A sprung steel flap at a stacker's fork heels is pushed back by the arriving pallet. An inductive switch behind the carriage plate must see this, through a part fixed to the flap.

Datum: the flap's hinge axis.
- At rest the flap leans 17° toward the pallet, and it swings back 15° to its stop.
- Measured square to the flap, its back lies 17 mm on the pallet's side of the hinge.
- The carriage plate is 15 mm thick and centred under the hinge. It has an upright slot, 44 x 16 mm, centred 266 mm below the hinge.
- The M12 switch looks sideways, 23.5 mm behind the hinge and 265 mm below it, with a 4 mm range.
- The signal must come at about 8° of swing and last to the stop.
- No load but vibration; 150 a year.

Anything that swings through a small slot should be an arc about the hinge, or it would need a taller slot. The switch lies 266 mm from the hinge, so that is the arc's middle radius. The vane is 24 mm wide, twice the switch's face, and has 10 mm of slot above and below it.

The tip's angle sets the switching point. Seen from the hinge, the switch lies 5° behind the vertical. The vane ends 14° behind the flap's own line; with the flap leaning 17° it reaches the switch after 17 + 5 - 14 = 8° of swing. At the stop it has passed by another 7°, so the signal holds.

An inductive switch wants plain steel, so it is 3 mm DC01, laser-cut flat with no bends. The front end is cut straight to lie against the flap's back, where it is welded.

CAD program (FreeCAD, mm):

```python
"""Flap vane. Origin on the hinge. It passes the pallet switch from 8 degrees of the flap's swing to the stop: the last 53 mm of the pallet's way."""

import math
import FreeCAD as App
import Part
from FreeCAD import Vector

FLAP_T = 2
FLAP_FACE = 19
VANE_T = 3
VANE_R = 266
VANE_WIDTH = 24
VANE_ANGLE = 14

face, reach = FLAP_FACE - FLAP_T, VANE_R + VANE_WIDTH
end = math.radians(-90 - VANE_ANGLE)

ring = Part.makeCylinder(VANE_R + VANE_WIDTH / 2, VANE_T).cut(
    Part.makeCylinder(VANE_R - VANE_WIDTH / 2, VANE_T)
)
outline = Part.makePolygon([
    Vector(0, 0, 0),
    Vector(face, 0, 0),
    Vector(face, -reach, 0),
    Vector(reach * math.cos(end), reach * math.sin(end), 0),
    Vector(0, 0, 0),
])
sector = Part.Face(outline).extrude(Vector(0, 0, VANE_T))
vane = ring.common(sector).removeSplitter()

result = vane
Part.show(result)
```
